A pair of levers on a breaker's shaft drives a rod through this cross pin. Datum: the middle of the pin.
- Levers: 6 mm thick, 22 mm apart, each with a 22 mm bore in line. They swing 27° while the rod keeps its direction, so the pin must turn in them.
- Rod: M12, passes square through the pin's middle and slides 8 mm in it.
- On one side a spring seat with a 19 mm end presses on the pin with 1,340 N. On the other a nut, 18 mm across flats, strikes it at every opening with an estimated 21 kN.
- The pin must stay centred between the levers. Outside each lever it takes a safety clip SL 16, of 0.8 mm sheet and 24 mm wide.
- Light grease, indoors, 10,000 operations.
- 1,500 a year.

The nut's blow decides the material. With a rod hole through its middle, the pin bends there at an estimated 280 MPa, repeated at every opening and still to be tested. 42CrMo4, hardened and tempered, leaves a good margin.

The pin is turned to 21.94 mm, which runs in the 22 mm bores with 0.06 mm of play, and ground where it runs. Two flats, 16 mm apart and 21.5 mm long, give spring seat and nut a square face between the levers. Their corners have 1 mm radii, as sharp ones would start cracks. The cross hole is 12.2 mm, so the rod slides freely.

Beyond the levers both ends step down to 16 mm, with a 12 mm groove for a clip. The clips keep the pin centred to within 0.3 mm on each side: the shoulder they bear on stands 0.2 mm past the lever, and the groove is 0.9 mm wide, 0.1 mm more than the clip's sheet. In a 1.35 mm groove the clip would shift by 0.55 mm, which would leave up to 0.75 mm of play.

CAD program (FreeCAD, mm):

```python
"""Trunnion. The spring rod slides through it along x."""

from math import cos, radians, sin

import FreeCAD as App
import Part
from FreeCAD import Vector

SIDES = (-1, 1)
SAFETY_CLIP_T = 0.8  # sheet of the safety clip SL 16
RUN = 0.06
PIN_END = 3.5  # a pin stands that far past the face that its clip bears on
LEVER_T = 6
LEVER_GAP = 22
TRUNNION_D, TRUNNION_FLATS = 22, 16  # it snatches the wipe nut with up to 21 kN: 280 MPa of bending, 180 under the nut
LEVER_X = LEVER_GAP / 2 + LEVER_T
TRUNNION_END_D = 16
TRUNNION_BORE = 12.2
TRUNNION_FLAT_W = LEVER_GAP - 0.5
HARD_ROOT = 1


def cross_hole(d, z, length, angle=90):
    """A pin's hole through the z axis."""
    way = Vector(cos(radians(angle)), sin(radians(angle)), 0)
    return Part.makeCylinder(d / 2, length, Vector(0, 0, z) - way * (length / 2), way)


def clip_groove(groove, z, way=1):
    """Close to the safety clip's sheet, as its play adds to the pin's; from the face at z that the clip bears on."""
    width = SAFETY_CLIP_T + 0.1
    at, axis = Vector(0, 0, z), Vector(0, 0, way)
    return Part.makeCylinder(3 * groove / 2, width, at, axis).cut(Part.makeCylinder(groove / 2, width, at, axis))


def rod(d, z0, z1, edge=0.5):
    """A plain rod with chamfered ends."""
    body = Part.makeCylinder(d / 2, z1 - z0, Vector(0, 0, z0))
    return body.makeChamfer(edge, [e for e in body.Edges if isinstance(e.Curve, Part.Circle)])


half = LEVER_X + 0.2
pin = rod(TRUNNION_D - RUN, -half, half)
pin = pin.fuse(rod(TRUNNION_END_D, -half - PIN_END, half + PIN_END)).removeSplitter()
for side in SIDES:
    pin = pin.cut(clip_groove(12, side * half, side))
    x0 = min(side * TRUNNION_FLATS / 2, side * TRUNNION_D)
    flat = Part.makeBox(TRUNNION_D - TRUNNION_FLATS / 2, 2 * TRUNNION_D, TRUNNION_FLAT_W,
                        Vector(x0, -TRUNNION_D, -TRUNNION_FLAT_W / 2))
    flat = flat.makeFillet(HARD_ROOT, [e for e in flat.Edges if e.BoundBox.YLength > TRUNNION_D])
    pin = pin.cut(flat)
pin = pin.cut(cross_hole(TRUNNION_BORE, 0, TRUNNION_D, 0))

result = pin.removeSplitter()
Part.show(result)
```
